A measuring machine's carriage and bridge float on round air bearings. This is the 60 mm size.

- It runs on lapped granite with a film of about 0.01 mm, fed at 0.55 MPa.
- It carries 600 N in normal work, and must still float at 750 N.
- The housing's wall stands 19 mm from the granite.
- It pivots on a ball, through a steel ring 16 mm across and 3 mm thick; some pads have a 16 mm disc spring under the ring. A rubber washer 18 x 1.5 mm keeps them in.
- Air comes by an M5 barb from the side, and leaves through a brass jet 2 mm across, 3 mm long, with a 0.25 mm bore.
- It must not vibrate on its film, nor be scored if it slides without air.
- 420 a year.

Every feature but the side port is round or on the face, so the pad is turned from 6061. Hard anodising protects the face if air fails; lapping comes last and makes it flat.

The jet sits on the axis, directly under the ball, so the pad floats level. From it two crossed grooves lead to a ring groove 8 mm inside the rim and spread the pressure. At 750 N the mean pressure is 0.27 MPa, about half the supply; I estimate 840 N of lift on a 0.004 mm film.

Deep grooves would store air and make the pad hammer. These are 1.2 mm wide and 0.015 mm deep and hold 4 mm³, a seventh of the 28 mm³ in the film.

At 17 mm thick the pad clears the housing by 2 mm. The ring's pocket stops 8.5 mm above the face, which leaves room for the air passage beneath it. A groove near the pocket's mouth takes the rubber washer.

The part in build123d (millimetres):

```python
"""Air pad 60."""

import math
from build123d import *

PX = Vector(1, 0, 0)
PZ = Vector(0, 0, 1)
NX = -PX
O = Vector(0, 0, 0)
CUT = Mode.SUBTRACT


def pm(size, centre=0):
    return centre - size, centre + size


def grid(*along):
    """All points from the given values of x, y and z."""
    xs, ys, zs = (v if isinstance(v, (tuple, list)) else (v,) for v in along)
    return [Vector(x, y, z) for x in xs for y in ys for z in zs]


def at(point, z_dir=PZ, x_dir=None):
    return (Plane(origin=Vector(point), z_dir=z_dir) if x_dir is None else Plane(origin=Vector(point), x_dir=x_dir, z_dir=z_dir)).location


PITCH = {2: 0.4, 3: 0.5, 4: 0.7, 5: 0.8, 6: 1, 8: 1.25, 10: 1.5, 20: 2.5}  # ISO 261
PAD_T = 17
PAD_LIFT, PAD_LARGE, PAD_SLIM, PAD_MEDIUM, PAD_SMALL = 100, 80, 70, 60, 40  # at 0.55 MPa, and still on 0.004 of air, they lift 2350, 1830, 1300, 840 and 375 N
PAD_LAND, PAD_GROOVE_W = 8, 1.2
PAD_HOLLOW = {PAD_LIFT: 0.006, PAD_LARGE: 0.004, PAD_SLIM: 0.003, PAD_MEDIUM: 0, PAD_SMALL: 0}  # a large pad bends under its ball
PAD_GROOVE_D = {PAD_LIFT: 0.02, PAD_LARGE: 0.02, PAD_SLIM: 0.015, PAD_MEDIUM: 0.015, PAD_SMALL: 0.01}  # at the jet, as lapped; a sixth of the film's volume at most, against pneumatic hammer
JET_L = 3
JET_SEAT_D = 2.05
JET_SINK = 0.1
JET_FEED_D = 1.2
PORT_Z, PORT_M, PORT_THREAD, PORT_SHARE, PORT_FACE_D, PORT_FACE, PORT_FEED_D = 5.5, 5, 4.5, 0.3, 9, 1, 3
SEAT_POCKET_D = 16.2
SEAT_FLOOR = 8.5
KEEPER_Z = 14.4
KEEPER_GROOVE_D = 18.2
KEEPER_GROOVE_W = 1.6


def outline(*corners):
    """A face in XY through corners (u, v); (u, v, r) rounds that corner."""
    points = [Vector(*c[:2]) for c in corners]
    edges, ends = [], []
    for k, (p, corner) in enumerate(zip(points, corners)):
        r = corner[2] if len(corner) > 2 else 0
        a, b = (points[k - 1] - p).normalized(), (points[(k + 1) % len(points)] - p).normalized()
        half = math.radians(a.get_angle(b)) / 2
        tangent = r / math.tan(half)
        ends.append((p + a * tangent, p + b * tangent))
        if r:
            edges.append(Edge.make_three_point_arc(ends[-1][0], p + (a + b).normalized() * (r / math.sin(half) - r), ends[-1][1]))
    edges += [Edge.make_line(a[1], b[0]) for a, b in zip(ends, ends[1:] + ends[:1]) if (a[1] - b[0]).length > 1e-6]
    return Face(Wire(edges))


def turned(*profile, mode=Mode.ADD):
    """Revolves corners (radius, z) about z."""
    revolve(Plane.XZ * outline(*profile), Axis.Z, mode=mode)


def boss(points, way, d, length, mode=Mode.ADD):
    with Locations(*[at(p, way) for p in points]):
        Cylinder(d / 2, length, align=(Align.CENTER, Align.CENTER, Align.MIN), mode=mode)


def drill(points, way, d, depth):
    boss(points, way, d, depth, CUT)


d = PAD_MEDIUM

r, pocket, hollow = d / 2, SEAT_POCKET_D / 2, PAD_HOLLOW[d]
groove = r - PAD_LAND
with BuildPart() as pad:
    turned((0, hollow), (r - 0.5, 0), (r, 0.5), (r, PAD_T - 1), (r - 1, PAD_T), (pocket, PAD_T), (pocket, SEAT_FLOOR), (0, SEAT_FLOOR))
    drill([PZ * KEEPER_Z], PZ, KEEPER_GROOVE_D, KEEPER_GROOVE_W)
    with BuildSketch():
        Circle(groove + PAD_GROOVE_W / 2)
        Circle(groove - PAD_GROOVE_W / 2, mode=CUT)
        for angle in pm(45):
            Rectangle(2 * groove, PAD_GROOVE_W, rotation=angle)
    extrude(amount=hollow + PAD_GROOVE_D[d], mode=CUT)
    drill(grid(r, 0, PORT_Z), NX, PORT_FACE_D, PORT_FACE)
    drill(grid(r, 0, PORT_Z), NX, PORT_M, PORT_FACE + PORT_THREAD)
    drill(grid(r, 0, PORT_Z), NX, PORT_M - PITCH[PORT_M], PORT_SHARE * d)
    drill(grid(r, 0, PORT_Z), NX, PORT_FEED_D, r + JET_FEED_D)
    drill([O], PZ, JET_SEAT_D, JET_SINK + JET_L)
    drill([O], PZ, JET_FEED_D, PORT_Z)

result = pad.part
```
